This gear turns the drive through a right angle inside a robot's wrist. Its mate is a straight bevel pinion of module 2 with 24 teeth, and we want a 4:3 reduction. The wheel sees up to 17 N m, reversing, and about 1,910 rpm, in grease.

All distances start where the two axes cross. The wheel sits on a 15 mm shaft stub with a 5 mm wide key. The stub's shoulder is 34.5 mm out, with a 0.5 mm adjusting shim on it, and the stub ends 21.3 mm out with an M6 thread in its end. The surrounding room is 70 mm in diameter.

Watch the second, smaller bevel gear inside the pinion, on the pinion's axis. It begins 13.5 mm from the crossing and is widest, 38.8 mm, at 16.6 mm. Your wheel must clear it. Make 400 a year.

A 4:3 ratio to 24 teeth gives 32 teeth and a 53.1° pitch cone. The tip diameter is 66.4 mm, which leaves 1.8 mm all round in the 70 mm room.

The teeth are about 7 mm wide. At their mean radius of 29 mm, 17 N m makes 590 N on a narrow tooth that reverses, so I choose 16MnCr5. The blank is turned, the keyway broached and the straight teeth milled. After case-hardening the 15 mm bore is ground.

The front face lies 18.5 mm from the crossing, but the small gear reaches out to 19.4 mm. A dish 42 mm wide and 2.5 mm deep clears it by 1.6 mm. The same dish seats the washer of the end screw. At the back, a 28 mm boss ends at 34 mm and bears on the shim, which sets the tooth contact.

The part in CadQuery (millimetres):

```python
"""Bend wheel."""

import math
import cadquery as cq

LEAD_IN = 0.5  # chamfer on turned edges and on the mouths of seats
KEY_W, KEY_HUB = 5, 2.3  # DIN 6885 A, 5x16: width and depth in the hub
MODULE, TEETH, MATE = 2, 32, 24  # the apex is the origin
FRONT = 18.5  # from there to the toe's face
PRESSURE_ANGLE = 20
BEVEL_THINNING = 0.04
BEVEL_SLOT = 1.7  # the narrowest tooth gap of a bevel gear
SHAFT_D = 15
BEND_WHEEL_BACK = 34
BEND_WHEEL_DISH = 21


def gap_angle(module, teeth, radius, thinning):
    """Half the angle of an involute tooth gap at a radius."""
    pressure = math.radians(PRESSURE_ANGLE)
    roll = math.acos(min(1, module * teeth / 2 * math.cos(pressure) / radius))
    return (math.pi / 2 + thinning / module) / teeth - (math.tan(pressure) - pressure) + math.tan(roll) - roll


def bevel_heel(height):
    """Radius and z on the back cone, so many modules over the pitch circle."""
    cone = math.atan2(TEETH, MATE)
    return MODULE * (TEETH / 2 + height * math.cos(cone)), MODULE * (MATE / 2 - height * math.sin(cone))


def bevel_head(back):
    """The blank's profile from its toe to z = back."""
    (tip_r, tip_z), (root_r, root_z) = bevel_heel(1), bevel_heel(-1.4)
    return [(2 * tip_r * FRONT / tip_z, FRONT), (2 * tip_r, tip_z), (2 * root_r, root_z), (2 * root_r, back)]


def bevel_flank():
    """One side of the tooth gap about +x, on the back cone, from root to tip; each point's line runs to the apex."""
    teeth = TEETH / math.cos(math.atan2(TEETH, MATE))
    least = BEVEL_SLOT / 2 * bevel_heel(-1.2)[1] / FRONT
    points = []
    for height in (-1.2, -1.05, -0.7, -0.3, 0, 0.3, 0.7, 1.2):
        radius = MODULE * (teeth / 2 + height)
        least = max(least + 0.02, radius * math.sin(gap_angle(MODULE, teeth, radius, BEVEL_THINNING)))
        r, z = bevel_heel(height)
        half = least if points else 0.55 * least
        points.append(cq.Vector(math.sqrt(r**2 - half**2), half, z))
    return points


def bevel_gaps():
    """The tooth gaps all round, as solids that taper to the apex."""
    flank = bevel_flank()
    heel = flank + [cq.Vector(p.x, -p.y, p.z) for p in flank[::-1]]
    normal = cq.Vector(TEETH, 0, MATE)
    reach = heel[0].dot(normal)
    heel = [p * (reach / p.dot(normal)) for p in heel]
    front, rear = ([p * share for p in heel] for share in (0.55, 1.08))
    sides = [[front[k - 1], front[k], rear[k], rear[k - 1]] for k in range(len(heel))]
    faces = [cq.Face.makeFromWires(cq.Wire.makePolygon(corners, close=True)) for corners in (front, rear, *sides)]
    gap = cq.Solid.makeSolid(cq.Shell.makeShell(faces))
    return cq.Workplane("XY").polarArray(0, 180 / TEETH, 360, TEETH).eachpoint(gap)


# points (diameter, z), z rising
outside = bevel_head(32) + [(28, 32), (28, BEND_WHEEL_BACK)]
inside = [
    (42 + 2 * LEAD_IN, FRONT),
    (42, FRONT + LEAD_IN),
    (42, BEND_WHEEL_DISH),
    (SHAFT_D + 2 * LEAD_IN, BEND_WHEEL_DISH),
    (SHAFT_D, BEND_WHEEL_DISH + LEAD_IN),
    (SHAFT_D, BEND_WHEEL_BACK - LEAD_IN),
    (SHAFT_D + 2 * LEAD_IN, BEND_WHEEL_BACK),
]

# through the hub, on its +x side
keyway = cq.Workplane("XY").box(SHAFT_D / 2 + KEY_HUB, KEY_W, 300, centered=(False, True, True))

wheel = (
    cq.Workplane("XZ")
    .polyline([(d / 2, z) for d, z in outside + inside[::-1]])
    .close()
    .revolve(360, (0, 0, 0), (0, 1, 0))
    .cut(bevel_gaps())
    .cut(keyway)
)

result = wheel
```
